Two foot pedals stand on a sloping sheet-metal step, which is welded on a fold-down tray; the rib props the step under the middle of one pedal. Take distances from the tray's hinge line and heights from the tray's inner face. The step's underside is 8 mm high at 22 mm from the hinge and rises from there at 15.5°. The bend at the step's low end takes up the space below 21 mm, and its front flange starts at the nose, at 170 mm. Both sheets are 1.5 mm steel. A heavy foot presses with 250 N, about 122 mm from the hinge. The tray slopes down from its hinge, and its far edge lies on dirty concrete. Two go into each machine, 1,600 a year.

Without a prop, the 1.5 mm step would span about 150 mm under a stamping foot. A flat plate on edge, shaped to the wedge between tray and step, carries the foot's load into the tray.

I cut it by laser from 3 mm S235, which welds to both sheets. The lower edge is straight and the upper one follows the 15.5° slope, so the rib grows from 8 mm to 43 mm in height. It starts at 22 mm, just clear of the bend at the low end, and stops at 150 mm. The foot's load at 122 mm therefore falls on the rib and not beyond it.

Over 128 x 3 mm, 250 N is less than 1 MPa, so the thickness is there for welding and handling. The corners are rounded by 1 mm.

CAD program (build123d, mm):

```python
"""Step rib. It stands between tray and step, under a pedal.

Y is the distance from the tray's hinge line. Z = 0 is the tray's outer face: the rib stands on the inner one, at Z = -1.5, and rises toward -Z.
"""

import math
from build123d import *

FRAME_T = 1.5
STEP_RIB_END, STEP_RIB_T = 150, 3  # the ribs carry the step under a foot
STEP_HEEL = (18, 10)
STEP_NOSE = (170, 52)
STEP_SLOPE = math.degrees(math.atan2(STEP_NOSE[1] - STEP_HEEL[1], STEP_NOSE[0] - STEP_HEEL[0]))


def outline(points, radius=0):
    """A face with these corners, each rounded by its third number or else by radius."""
    face = Face(Wire.make_polygon([(*p[:2], 0) for p in points]))
    face = face if face.normal_at().Z > 0 else Face(Wire.make_polygon([(*p[:2], 0) for p in reversed(points)]))
    radii = {p[:2]: (*p, radius)[2] for p in points}
    for r in sorted(set(radii.values()) - {0}):
        face = face.fillet_2d(r, [face.vertices().sort_by_distance(p)[0] for p in radii if radii[p] == r])
    return face


start, slope = STEP_HEEL[0] + 2 * FRAME_T + 1, math.radians(STEP_SLOPE)
under = lambda y: FRAME_T / math.cos(slope) - STEP_HEEL[1] - (y - STEP_HEEL[0]) * math.tan(slope)
with BuildPart() as part:
    extrude(Plane.YZ * outline([(start, -FRAME_T), (STEP_RIB_END, -FRAME_T), (STEP_RIB_END, under(STEP_RIB_END)), (start, under(start))], 1), STEP_RIB_T / 2, both=True)

result = part.part
```
